Design the expansion device for a small R404A cooling circuit, 1,000 a year. It must drop liquid from about 21 bar to between 2 and 5 bar and pass about 7 g/s, for 700 W of cooling. While the compressor rests, it must let the pressures equalise. Design pressure is 30 bar.

It joins a filter drier to a tee on the cooling coil. Both have copper brazing sockets of 2.1 mm bore, 10 mm deep. Datum is the floor of the drier's socket, which opens to the right. The tee's socket floor is 32.7 mm right, 113.3 mm back and 106 mm up; it is level and opens forward, turned 20° to the right.

A steel bulkhead stands 12 mm in front of the datum, the condenser lies 24 mm below, and the cabinet side is 81 mm to the right. A shelf about 70 mm above reaches 52 mm to the right and 65 mm back.

A long, fine copper tube does this with no moving parts, and being always open it equalises the pressures at rest. I use 2 mm tube with a 0.4 mm wall, so 1.2 mm bore, about 1.48 m long. That it passes 7 g/s is an estimate, to be tested on the first unit.

Most of the length goes into a coil: 11 turns on an 18 mm radius hold 11 × 2π × 18 = 1,244 mm in a space 38 mm across and 35 mm high, below the shelf. The 3 mm pitch leaves 1 mm between turns.

From the coil the tube rises 58 mm to the right of the datum, which clears the shelf's edge by 5 mm, then turns level toward the tee. The three corners have 8 mm radius, four diameters, to keep the fine bore open. Hoop stress at 30 bar is highest at the bore: 3 × (1² + 0.6²) / (1² − 0.6²) = 6.4 MPa.

CAD program (CadQuery, mm):

```python
"""Capillary. The origin is the middle of the cabinet's front edge, on the bench; the brief's datum is at (28, 35, 285)."""

from math import pi
import cadquery as cq

SOCKET = 10
COIL_R = 59
LEG_Y = 153
LEG_TOP = 386
TEE_STOP = 5
DRIER_AT = cq.Vector(-52, 35, 285)
DRIER_L = 90
CAPILLARY_D, CAPILLARY_WALL, CAPILLARY_COIL = 2, 0.4, (18, 3, 11)  # 1.2 x 1480 should pass about 7 g/s, for 700 W
INJECTION = cq.Vector(COIL_R, LEG_Y, LEG_TOP + TEE_STOP)  # the middle of the tee on the cooling coil
CAPILLARY_TOP = cq.Vector(86, 79, INJECTION.z)
CAPILLARY_AT = cq.Vector(CAPILLARY_TOP.x - CAPILLARY_COIL[0], (DRIER_AT.y + CAPILLARY_TOP.y) / 2, DRIER_AT.z)
X = cq.Vector(1, 0, 0)
Y = cq.Vector(0, 1, 0)
Z = cq.Vector(0, 0, 1)


def bent(points, bend):
    """The edges of a line through points, with its square corners rounded."""
    edges = []
    start = points[0]
    for corner, target in zip(points[1:], points[2:]):
        way = (corner - start).normalized()
        onward = (target - corner).normalized()
        arc_start, arc_end = corner - way * bend, corner + onward * bend
        edges.append(cq.Edge.makeLine(start, arc_start))
        edges.append(cq.Edge.makeTangentArc(arc_start, way, arc_end))
        start = arc_end
    return edges + [cq.Edge.makeLine(start, points[-1])]


def coiled(centre, radius, pitch, turns, lead, bend, before, after):
    """An upright helix with a level lead at each end, which bends on through further points."""
    helix = cq.Wire.makeHelix(pitch, pitch * turns, radius, center=centre)
    bottom = centre + X * radius
    top = bottom + Z * (pitch * turns)
    slope = cq.Vector(0, 2 * pi * radius, pitch).normalized()
    edges = bent([*before, bottom - Y * lead, bottom - Y * 3], bend)
    edges.append(cq.Edge.makeSpline([bottom - Y * 3, bottom], tangents=[Y, slope]))
    edges += helix.Edges()
    edges.append(cq.Edge.makeSpline([top, top + Y * 3], tangents=[slope, Y]))
    edges += bent([top + Y * 3, top + Y * lead, *after], bend)
    return cq.Wire.assembleEdges(edges)


capillary_start = DRIER_AT + X * (DRIER_L - SOCKET)
capillary_end = INJECTION + (CAPILLARY_TOP - INJECTION).normalized() * TEE_STOP

path = coiled(CAPILLARY_AT, *CAPILLARY_COIL, CAPILLARY_AT.y - DRIER_AT.y, 8,
              [capillary_start], [CAPILLARY_TOP, capillary_end])
d = CAPILLARY_D
wall = CAPILLARY_WALL

result = (
    cq.Workplane("YZ", origin=capillary_start.toTuple())
    .circle(d / 2)
    .circle(d / 2 - wall)
    .sweep(path, transition="transformed")
)
```
